When air fails, a sprung 8 mm pin must hold up a robot's raised arm by a piece fixed to the arm's side: 110 N at rest, or 420 N if the lift cylinder pushes down by fault. With X out from the arm's side face, Y from the arm's centre line and Z up from the pin's axis, the pin lies along Y at X 21, its tip at Y 57.5 when out and 67.5 when drawn back; the arm's wall can take M5 screws at Y 0, Z 15, 35 and 55. A belt pulley that passes along the arm stands 12 mm out from that face between Y 26 and 46, and someone raising the arm by hand must be able to push past the extended pin; 300 are needed a year.

The pin lies beyond the pulley, so a blade has to reach over. It is 12 mm thick, centred on the pin, and starts 15 mm out from the arm, which clears the pulley by 3 mm. It ends at Y 66: 8.5 mm over the extended pin, and 1.5 mm short of the drawn one. The underside stands 3 mm above the pin when the arm is up, so the pin shoots out freely.

The blade's upper end has a ramp at 30 degrees to the vertical and 12 mm deep. It ends 3.5 mm past the pin's tip, so a rising arm pushes the pin fully aside.

At 25 mm height the blade sees about 15 MPa under 420 N. Wear decides the material: C45, milled from plate, hardened to 45 HRC and blackened. Three M5 screws with sunk heads hold it.

The part in CadQuery (millimetres):

```python
"""Catch. The origin lies on the arm's side face and centre line, level with the catch's underside, 7 mm above the pin's axis."""

import math
import cadquery as cq

CLEAR = {5: 5.5}
SINK = {5: 10}
CATCH_W, CATCH_H, CATCH_SCREWS = 16, 56, [(0, 8), (0, 28), (0, 48)]
BLADE_T, BLADE_H, BLADE_REACH, RAMP_DEEP, RAMP_ANGLE = 12, 25, 66, 12, 30
CATCH_L, CATCH_SINK = 27, 7


def make_catch():  # its blade rests on the latch pin, and the ramp pushes the pin back when the arm is raised by hand
    half, land = CATCH_W / 2, BLADE_H - RAMP_DEEP / math.tan(math.radians(RAMP_ANGLE))
    corners = [
        (-half, 0, 2),
        (BLADE_REACH, 0, 0.5),
        (BLADE_REACH, land, 3),
        (BLADE_REACH - RAMP_DEEP, BLADE_H, 0.5),
        (half, BLADE_H, 10),
        (half, CATCH_H, 2),
        (-half, CATCH_H, 2),
    ]
    blade = (
        cq.Workplane("YZ", origin=(CATCH_L - BLADE_T, 0, 0))
        .polyline([(y, z) for y, z, radius in corners])
        .close()
        .extrude(BLADE_T)
    )
    for y, z, radius in corners:
        corner = cq.selectors.NearestToPointSelector((CATCH_L - BLADE_T / 2, y, z))
        blade = blade.edges(corner).fillet(radius)

    body = (
        cq.Workplane("YZ")
        .center(0, CATCH_H / 2)
        .rect(CATCH_W, CATCH_H)
        .extrude(CATCH_L - BLADE_T)
        .edges("|X")
        .fillet(2)
    )
    return (
        body.union(blade)
        .copyWorkplane(cq.Workplane("YZ", origin=(CATCH_L, 0, 0)))
        .pushPoints(CATCH_SCREWS)
        .cboreHole(CLEAR[5], SINK[5], CATCH_SINK)
    )


result = make_catch()
```
